In the welded aluminium frame of a four-door locker robot (300 a year, outdoors) this upright stands at the doors' front edge, between the deck and a roof tray 497 mm above it, and carries about 250 N. Measured from the deck, 20 mm square rails with 2 mm walls butt against its inner side, centred at 10, 256 and 487 mm, and three 4 mm hinge lugs with 20.3 mm slots grip it from 0, 246 and 492 mm up. Two door springs each anchor a leg of 1.6 mm wire in its outer face, 100.7 and 346.7 mm up and 3 mm from the centre line toward the hinge; the legs come in at 30° to the square and push with 18 N.

The lugs' slots and the rails ask for a 20 mm square section, and 250 N is little for it: on the 144 mm² of a tube with 2 mm walls it makes under 2 MPa. A tube like the rails' welds to them wall to wall, and one stock size serves the whole frame. 6063-T6 is the usual alloy for such tube, and it welds well.

The post is sawn square to 497 mm, so deck and tray meet its ends directly.

The only other features are two 4 mm holes for the spring legs, through the outer wall alone. A 1.6 mm wire that leans 30° takes up 3.0 mm while it passes a 2 mm wall, so a hole of the wire's own size wouldn't let it in. The post is powder coated with the frame after welding.

The model, in FreeCAD:

```python
"""Front hinge post, drawn lying along y with its middle at the origin: its end at y = -248.5 stands on the deck, +x is its outer face, and +z is the hinge's side."""

import FreeCAD as App
import Part
from FreeCAD import Vector

DECK_Z = 300
DOOR_EDGE = 375
DOOR_H = 242
DOOR_GAP = 4
DOOR_LOW = 304
HEEL = 9
SPRING_WIRE = 1.6
SPRING_TURNS = 27
TUBE, TUBE_WALL, TUBE_R, POST_Y = 20, 2, 1, 355
TRAY_Z = 797
HINGE_Y = DOOR_EDGE - HEEL
LEVEL = DOOR_H + DOOR_GAP
DOOR_Z = [DOOR_LOW + DOOR_H / 2 + k * LEVEL for k in (0, 1)]
POST_L = TRAY_Z - DECK_Z

SPRING_HOLE_Y = HINGE_Y - 8
SPRING_RISE = SPRING_TURNS * (SPRING_WIRE + 0.2)


def tube(length, drilled=()):
    """Square tube along y; drilled lists (diameter, depth, places)."""
    outer = Part.makeBox(TUBE, length, TUBE, Vector(-TUBE / 2, -length / 2, -TUBE / 2))
    outer = outer.makeFillet(TUBE_R, [e for e in outer.Edges if e.BoundBox.YLength > length / 2])
    bore = TUBE - 2 * TUBE_WALL
    part = outer.cut(Part.makeBox(bore, length, bore, Vector(-bore / 2, -length / 2, -bore / 2)))
    for d, depth, places in drilled:
        for point, way in places:
            part = part.cut(Part.makeCylinder(d / 2, depth, point, way * -1))
    return part


def on_tube(way, along, aside=0):
    """Places on one face of a tube."""
    return [(way * (TUBE / 2) + Vector(0, y, aside), way) for y in along]


POST_MID = (DECK_Z + TRAY_Z) / 2
SPRING_HOLES = on_tube(Vector(1, 0, 0), [z - POST_MID - SPRING_RISE / 2 for z in DOOR_Z], SPRING_HOLE_Y - POST_Y)

result = tube(POST_L, [(4, 4, SPRING_HOLES)])
Part.show(result)
```
